Front half of a curtain robot's body, for dry rooms; 100,000 a year. In mm: x from the middle, y forward from the joint, z up from the lowest point.
- Rear half: outline 45 × 108.8, foot radius 29, shoulders 27. Its 1.4 lip lies 1.07 under the skin; snap barbs at y 5.4, z 15.5 and 98.5; 1.6 screw pilots along x at y 7.5, z 22.6 and 91.4.
- Wheel 22 × 23, centred at y 0, z 101.8. Its bush, 9.5 × 4, starts at y 11.7 and carries 42 N.
- At x 0, seated at y 24: window 9 (flange 11.1, flat 4.9 below centre), z 75; button 8.3 (flange 10.3), z 58.5. Button bar 10 × 4, 1.8 hexagon holes at x ±3, y 23.4, z 44.
- Light guide 2, z 50; thermistor needing air, z 38; USB-C shell 8.94 × 3.16, z 21.
- Spring boxes enter both sides at z 57: 21.6 × 63.6, crossed by 29 × 12.8. Latches catch at y 14.8, 2.4 deep.
- Reach: y 25.8.

The many openings and seats suit one moulded ABS shell. It is 2 mm thick and pulled forward off its core. The side openings need a side action on each flank: the cross-shaped recess, 2.3 mm screw holes and snap windows. The 2 mm wall lets the latches hook behind it.

At the joint a 0.95 mm rim stays outside the rear half's lip, with 0.12 mm play. The wheel gets 0.6 to 0.7 mm around its tread and 0.4 mm at its end.

A boss with a 9.42 mm bore grips the 9.5 mm bush and carries its 42 N. The boss is cored under the top wall, where it would otherwise be thick.

Window and button sit on flat seats in the crowned front. A collar with a flat keeps the window from turning. Two round 1.88 mm pegs crush into the button bar's hexagon holes, so no glue or screw is needed. The USB opening is 9.8 × 3.9 mm, and a 2.2 mm hole gives the thermistor air.

The part in FreeCAD (millimetres):

```python
"""Front housing. Here y runs to the back, so the front lies at negative y."""

import math
import FreeCAD as App
import Part
from FreeCAD import Vector

DEPTH = 51.6
HEIGHT = 112.8
DRAFT = 0.6  # degrees, the least on deep moulded walls
PRESS = 0.08  # interference of the press fits
SIDE, TOP, TOP_EDGE_R = 22.5, 108.8, 3
WALL = 2
FACE_R, FOOT_R, SHOULDER_R, CROWN = 42, 29, 27, 117.6  # the band's crown at the front, below and above; where the uncut band would end
MID = 57  # height of the latches and of the recesses
WINDOW_Z, WINDOW_D = 75, 9
BUTTON_Z, BUTTON_D = 58.5, 8.3
FLEX_X = 3
FLEX_L = 12.5
FLEX_BACK = 0.6
ANCHOR_W, ANCHOR_H, ANCHOR_T = 10, 4, 1.5  # the button's bar, pressed on two pegs of this half
WINDOW_FLAT = 4.9
LAMP_Z, LAMP_D = 50, 2
VENT_Z, VENT_D = 38, 2.2
USB_Z, USB_OPENING = 21, (9.8, 3.9)
SEAT_Y = -24  # flat seats of window and button
RECESS_Y, RECESS_Z = 11.1, 32  # half sizes of the opening for a spring box
CATCH_Y, CATCH_Z = 14.8, 6.7  # half sizes of its latch notches
LIP_H = 1.4
RIM_T = 0.95
POST_Z = 34.4
SNAP_Z = 41.5
SNAP_W = 4
SNAP_Y = -5.4
CASE_SCREW_Y = -7.5
CLEAR_D = 2.3
PEG_D = 1.8
WHEEL_D = 22
WHEEL_L = 23
AXIS_Z = HEIGHT - WHEEL_D / 2
WHEEL_END, WHEEL_GAP, TREAD_GAP = WHEEL_L / 2, 0.4, 0.7
FRONT_BUSH = (6.5, 9.5)
BUSH_L = 4
FRONT_BUSH_Z = WHEEL_END + 0.2
BOTH = (1, -1)
X_DIR, Y_DIR, Z_DIR = Vector(1, 0, 0), Vector(0, 1, 0), Vector(0, 0, 1)


def sag(x, radius):
    return radius - math.sqrt(radius**2 - x**2)


def block(x0, x1, y0, y1, z0, z1):
    """A box by its limits."""
    corner = Vector(min(x0, x1), min(y0, y1), min(z0, z1))
    return Part.makeBox(abs(x1 - x0), abs(y1 - y0), abs(z1 - z0), corner)


def rounded(box, axis, radius):
    """The box with its edges along the axis rounded."""
    return box.makeFillet(radius, [e for e in box.Edges if abs(e.Curve.Direction.dot(axis)) > 0.9])


def drafted_block(x0, x1, z0, z1, y0, y1):
    """A block from y0 to y1 that narrows by the draft on the way."""
    wires = []
    for y, d in ((y0, 0), (y1, abs(y1 - y0) * math.tan(math.radians(DRAFT)))):
        a0, a1, b0, b1 = x0 + d, x1 - d, z0 + d, z1 - d
        wires.append(Part.makePolygon([
            Vector(a0, y, b0), Vector(a1, y, b0), Vector(a1, y, b1), Vector(a0, y, b1), Vector(a0, y, b0),
        ]))
    return Part.makeLoft(wires, True, True)


def drafted_disc(radius, y0, y1):
    """A disc on the wheel's axis from y0 to y1 that narrows by the draft on the way."""
    length = abs(y1 - y0)
    end_radius = radius - length * math.tan(math.radians(DRAFT))
    return Part.makeCone(radius, end_radius, length, Vector(0, y0, AXIS_Z), Vector(0, y1 - y0, 0))


def hull(inset=0):
    """The rear half of the body's skin, or of a surface that far under it."""
    sections = []
    for step in range(-5, 6):
        x = step * (SIDE + 0.5) / 5
        half = DEPTH / 2 - inset - sag(x, FACE_R - inset)
        low, high = inset + sag(x, FOOT_R - inset), CROWN - inset - sag(x, SHOULDER_R - inset)
        end = 1.02 * half  # the ends meet the parting with a degree of draft
        radius = (half**2 + end**2) / (2 * half)
        turn = math.atan2(half, end)  # half the angle of the end arcs
        mid_y, mid_z = half - radius * (1 - math.cos(turn)), radius * math.sin(turn)
        foot, crown = Vector(x, 0, low), Vector(x, 0, high)
        lower, upper = Vector(x, half, low + end), Vector(x, half, high - end)
        sections.append(Part.Wire([
            Part.LineSegment(lower, upper).toShape(),
            Part.Arc(upper, Vector(x, mid_y, high - end + mid_z), crown).toShape(),
            Part.LineSegment(crown, foot).toShape(),
            Part.Arc(foot, Vector(x, mid_y, low + end - mid_z), lower).toShape(),
        ]))
    body = Part.makeLoft(sections, True, False, False, 8)
    body = body.common(drafted_block(inset - SIDE, SIDE - inset, -5, TOP - inset, 0, DEPTH))
    if not inset:
        top_edges = [e for e in body.Edges if e.CenterOfMass.z > TOP - 0.5]
        body = body.makeFillet(TOP_EDGE_R, [max(top_edges, key=lambda e: e.CenterOfMass.y)])
    return body


def front_hull(inset=0):
    return hull(inset).rotated(Vector(0, 0, 0), Z_DIR, 180)


def seam_band(outer, inner, depth, spare=0):
    """The band between two insets of the seam, round the foot and over both shoulders."""
    areas = []
    for inset in (outer, inner):
        shoulder_z = CROWN - SHOULDER_R
        shoulders = Part.makeCylinder(SHOULDER_R - inset, depth, Vector(0, 0, shoulder_z), -Y_DIR)
        shoulders = shoulders.common(block(-SIDE, SIDE, -depth, 0, shoulder_z, TOP - inset))
        foot = Part.makeCylinder(FOOT_R - inset, depth, Vector(0, 0, FOOT_R), -Y_DIR)
        areas.append(shoulders.fuse(foot))
    reach = SIDE - 4 + spare
    zones = [block(-reach, reach, -depth, 0, -1, FOOT_R / 2)]
    for side in BOTH:
        zones.append(block(side * (WHEEL_D / 2 + TREAD_GAP + 0.8 - spare), side * reach, -depth, 0, AXIS_Z, TOP))
    return areas[0].cut(areas[1]).common(Part.makeCompound(zones))


def wheel_opening():
    """The room that the wheel takes out of both halves."""
    radius, end = WHEEL_D / 2 + TREAD_GAP, WHEEL_END + WHEEL_GAP
    return drafted_disc(radius, 0, -end).fuse(drafted_disc(radius, 0, end))


def side_recess():
    """The cross-shaped opening in the right side wall; the latches catch behind the edges of its notches."""
    x0 = SIDE - WALL - 0.4
    x1 = x0 + 2 * WALL
    opening = rounded(block(x0, x1, -RECESS_Y, RECESS_Y, MID - RECESS_Z, MID + RECESS_Z), X_DIR, 1)
    notches = rounded(block(x0, x1, -CATCH_Y, CATCH_Y, MID - CATCH_Z, MID + CATCH_Z), X_DIR, 0.5)
    return opening.fuse(notches).removeSplitter()


def front_side_cuts():
    """What the side action takes out of the front half's right side: recess, screw holes, snap windows."""
    x0 = SIDE - WALL - 0.4
    cuts = [side_recess()]
    for way in BOTH:
        cuts.append(Part.makeCylinder(CLEAR_D / 2, 2 * WALL, Vector(x0, CASE_SCREW_Y, MID + way * POST_Z), X_DIR))
        y, z = SNAP_Y - 0.85, MID + way * SNAP_Z
        w = SNAP_W + 0.6
        cuts.append(block(x0, x0 + 2 * WALL, y - 2.3 / 2, y + 2.3 / 2, z - w / 2, z + w / 2))
    return cuts


# seat of the front bush
bush_face = -(WHEEL_END + WHEEL_GAP)
boss = drafted_disc(FRONT_BUSH[1] / 2 + 1.6, -DEPTH / 2, bush_face)
boss = boss.fuse(drafted_block(-5, 5, AXIS_Z + 2, TOP, -DEPTH / 2, bush_face))
core_end = bush_face - DEPTH / 2
boss = boss.cut(drafted_disc(FRONT_BUSH[1] / 2 - 0.5, bush_face, core_end))
for x in (0.5, -3.7):  # coring under the top wall
    boss = boss.cut(drafted_block(x, x + 3.2, AXIS_Z, TOP, bush_face, core_end))
boss = boss.common(front_hull(WALL / 2))

part = front_hull().cut(front_hull(WALL))
part = part.fuse(boss).removeSplitter()

# land and pegs for the button's bar
anchor_z = BUTTON_Z - FLEX_L - ANCHOR_H / 2
land_h = ANCHOR_H - 0.4
land = block(-ANCHOR_W / 2, ANCHOR_W / 2, SEAT_Y - 0.4, SEAT_Y + FLEX_BACK, anchor_z - land_h / 2, anchor_z + land_h / 2)
part = part.fuse(rounded(land, Y_DIR, 1))
for side in BOTH:
    peg = Part.makeCylinder((PEG_D + PRESS) / 2, ANCHOR_T + 0.5, Vector(side * FLEX_X, SEAT_Y + FLEX_BACK, anchor_z), Y_DIR)
    peg = peg.makeChamfer(0.3, [max(peg.Edges, key=lambda e: e.CenterOfMass.y)])
    part = part.fuse(peg)

# collar that clocks the window
part = part.fuse(Part.makeCylinder(WINDOW_D / 2 + 2.2, 1.4, Vector(0, SEAT_Y - 0.4, WINDOW_Z), Y_DIR))
part = part.removeSplitter()
window_seat = Part.makeCylinder(WINDOW_D / 2 + 1.2, 3, Vector(0, SEAT_Y, WINDOW_Z), Y_DIR)
window_seat = window_seat.cut(
    block(-WINDOW_D, WINDOW_D, SEAT_Y - 1, SEAT_Y + 4, BUTTON_Z, WINDOW_Z - WINDOW_FLAT - 0.15)
)
part = part.cut(window_seat)
part = part.cut(Part.makeCylinder(BUTTON_D / 2 + 1.25, 3, Vector(0, SEAT_Y, BUTTON_Z), Y_DIR))

front_y = -DEPTH / 2 - 1
for z, d in ((WINDOW_Z, WINDOW_D), (BUTTON_Z, BUTTON_D + 0.4), (LAMP_Z, LAMP_D), (VENT_Z, VENT_D)):
    part = part.cut(Part.makeCylinder(d / 2, 6, Vector(0, front_y, z), Y_DIR))
usb_r = USB_OPENING[1] / 2
usb_x = USB_OPENING[0] / 2 - usb_r
a, b = Vector(-usb_x, front_y, USB_Z - usb_r), Vector(usb_x, front_y, USB_Z - usb_r)
c, d = Vector(usb_x, front_y, USB_Z + usb_r), Vector(-usb_x, front_y, USB_Z + usb_r)
slot = Part.Wire([
    Part.LineSegment(a, b).toShape(),
    Part.Arc(b, Vector(usb_x + usb_r, front_y, USB_Z), c).toShape(),
    Part.LineSegment(c, d).toShape(),
    Part.Arc(d, Vector(-usb_x - usb_r, front_y, USB_Z), a).toShape(),
])
part = part.cut(Part.Face(slot).extrude(Vector(0, 6, 0)))

bush_r, sink_r = (FRONT_BUSH[1] - PRESS) / 2, FRONT_BUSH[1] / 2 + 0.2
bush_start = Vector(0, bush_face, AXIS_Z)
part = part.cut(Part.makeCylinder(bush_r, FRONT_BUSH_Z + BUSH_L + bush_face, bush_start, -Y_DIR))
part = part.cut(Part.makeCone(sink_r, bush_r, sink_r - bush_r, bush_start, -Y_DIR))
part = part.cut(wheel_opening())
part = part.cut(seam_band(RIM_T, WALL + 1, LIP_H + 0.2, 0.3))
for tool in front_side_cuts():
    part = part.cut(tool)
    part = part.cut(tool.mirror(Vector(0, 0, 0), X_DIR))

result = part.removeSplitter()
Part.show(result)
```
